One pinion axle of the welding head needs a stop behind its rear bearing. The stop keeps the axle from sliding forward, and sets where the chain sprocket sits.

Take the bearing's rear face as datum. The axle is 11.98 mm in diameter, with a 4 mm cross hole 6.5 mm behind the datum. A 4 × 16 mm coiled pin goes through it. The bearing's inner ring is 18.4 mm across on that face, and the outer ring, which stands still, begins just beyond. The sprocket's hub starts 17 mm behind the datum. Leave 0.2 mm of end play, so that the pin's holes line up. The gears are straight-toothed, so only knocks push along the axle. It turns at 15 rpm in a dusty shop. Sixty a year.

A plain sleeve does both jobs. It is 16.8 mm long: the 17 mm between bearing and sprocket, less the end play. The 17 mm outside diameter bears on the inner ring and stays clear of the fixed outer one. It also covers the 16 mm pin, whose ends lie 0.5 mm below the surface and catch nothing.

The bore is 12 mm, an easy fit on the axle, and leaves a 2.5 mm wall. The pin's hole lies 6.3 mm from the front face, to match the axle with the play taken off.

Free-cutting steel suits a small turned piece with so little load. It is turned and reamed from bar, cross-reamed in a jig, and zinc plated against rust.

The model, in CadQuery:

```python
"""Axle collar. Z runs forward along the axle; the bearing's rear face, the datum, lies at Z = -56."""

import cadquery as cq

LEAD_IN = 0.5
END_PLAY = 0.2  # between a pinned hub and its bearing, so that the pin's holes line up
BEARINGS = {"6201": (12, 32, 10), "6900": (10, 22, 6), "6800": (10, 19, 5), "685": (5, 11, 5)}
AXLE_SEAT = dict(bearing="6201", front=-24, back=-56, lip=27, groove=33.7, clip=1.2)
HUB_D = 17
GEAR_BACK = -73
REAR_PIN_Z = -62.5
PIN_D = 4

AXLE_D = BEARINGS["6201"][0]
HUB_FRONT = AXLE_SEAT["back"] - END_PLAY

collar = (
    cq.Workplane("XY", origin=(0, 0, GEAR_BACK))
    .circle(HUB_D / 2)
    .circle(AXLE_D / 2)
    .extrude(HUB_FRONT - GEAR_BACK)
    .faces("|Z")
    .edges()
    .chamfer(LEAD_IN)
)

cross_hole = (
    cq.Workplane("YZ", origin=(0, 0, REAR_PIN_Z))
    .circle(PIN_D / 2)
    .extrude(HUB_D / 2, both=True)
)

result = collar.cut(cross_hole)
```
